- It joins a bumper rail's arm to the rods that slide into a fork carriage, at each side of the fork.
- Datum: the middle rod's axis.
- Inner face: three round rods of 40 mm end here, one above the other, 85 mm apart.
- Outer face: a square arm of 60 × 60 mm starts on the same axis. Two ribs, 8 mm thick, brace it above and below and touch this part from 30 to 140 mm from the axis.
- A person leaning with 500 N on the rail's free end, 1,605 mm ahead of the axis, loads it sideways or downward.
- It stands in the open and gets scraped.
- Yearly need: 200.

Everything arrives square to one plane, so a flat plate welded on both faces does the job: mild steel S235, cut by laser, 90 × 300 × 12 mm.

The ribs reach 140 mm from the axis. A half height of 150 mm leaves 10 mm for their end welds and covers the outer rods, which end at 105 mm. The width is the arm's 60 mm plus 15 mm each side for its weld.

The sideways push sets the thickness. It makes 500 N × 1.605 m = 800 N m, which the arm's side walls, 56 mm apart, pass on as 14.3 kN each. They stand 8 mm outside the middle rod's edge, so a 60 mm strip of plate bends with 114 N m: 80 MPa at 12 mm. At 6 mm it would be 320 MPa, beyond yield.

The corners have R12, since people pass close by.

The part in FreeCAD (millimetres):

```python
"""Guard plate."""

import FreeCAD as App
import Part
from FreeCAD import Vector

end = Part.makeBox(90, 300, 12, Vector(-45, -150, 0))
corners = [e for e in end.Edges if e.BoundBox.ZLength > 6]
end = end.makeFillet(12, corners)

result = end
Part.show(result)
```
